- Shuts a gap above a toothed rack, so that swarf can't reach the pinion that runs on it. It travels with the carriage at up to 1 m/s.
- Datum: the rack's back face and the carriage plate's underside; forward is toward the teeth.
- Carriage plate: tapped M6 holes 10 mm behind the datum, 280 mm apart.
- Fixed strip over the rack: its top is 29 mm below the plate, from 6 mm behind to 30 mm in front.
- Runner blocks start 38 mm behind.
- A separate pinion guard, 324 mm long over its ends, comes to within 11 mm in front. It must slide off forward while this piece stays on.
- No load but its own weight. Quantity 80 a year.

The gap is 29 mm high, and one side of it moves, so the piece hangs from the carriage and stops short of the fixed strip. An angle in 2 mm DC01 narrows it: a flange under the plate and a 24 mm leg hanging from it. That leaves 5 mm over the strip.

The leg stands 5 to 7 mm in front of the rack's back face, above the strip. The pinion guard ends 4 mm further forward, so it draws off without touching. The flange points the other way, toward the runner blocks, and ends 18 mm short of them.

It is 324 mm long, the same as the pinion guard over its ends. The 4 mm between the two stays open at each corner, as a slot 24 mm high. So the piece stops coarse swarf only: chips small enough for these slots, or for the 5 mm over the strip, can still reach the pinion. That misses the need. A brush must be riveted along the back of the leg, to sweep the strip. At each end, a pad of oil-proof foam rubber, 6 mm thick and cut to fit the bend, must be glued to the front of the leg, where the pinion guard squeezes it to 4 mm and can still draw off forward. The pinion guard's own ends clear the strip and the rack by 3 to 5 mm, and need brushes too. Two 6.6 mm holes take the M6 screws. The sheet is laser-cut, folded once and painted.

CAD program (CadQuery, mm):

```python
"""Guard skirt. Narrows the gap over the rack's fixed strip; it stays on when the pinion guard is drawn off forward.

+X is forward, and x = 0 lies 6 in front of the rack's back face; z = 0 is the carriage plate's underside.
"""

import cadquery as cq

CLEAR = {4: 4.5, 5: 5.5, 6: 6.6, 8: 9, 10: 11, 12: 13.5, 16: 18, 20: 22}  # ISO 273 clearance holes
SHEET_T = 2
PINION_GUARD_L = 320
SKIRT = [(-26, -1), (0, -1), (0, -24)]
SKIRT_HOLES = [(-16, -140), (-16, 140)]


def folded(line, t, length):
    """Sheet t thick, folded down once along a mid-line in XZ with a sharp corner; the inner radius is t."""
    (back, _), (x, z), (_, bottom) = line
    inner = (x - t / 2, z - t / 2)
    outer = (x + t / 2, z + t / 2)
    return (
        cq.Workplane("XZ")
        .polyline([(back, outer[1]), outer, (outer[0], bottom), (inner[0], bottom), inner, (back, inner[1])])
        .close()
        .extrude(length / 2, both=True)
        .edges(cq.selectors.NearestToPointSelector((inner[0], 0, inner[1])))
        .fillet(t)
        .edges(cq.selectors.NearestToPointSelector((outer[0], 0, outer[1])))
        .fillet(2 * t)
    )


skirt = folded(SKIRT, SHEET_T, PINION_GUARD_L + 2 * SHEET_T)
holes = cq.Workplane("XY").pushPoints(SKIRT_HOLES).circle(CLEAR[6] / 2).extrude(-SHEET_T)

result = skirt.cut(holes)
```
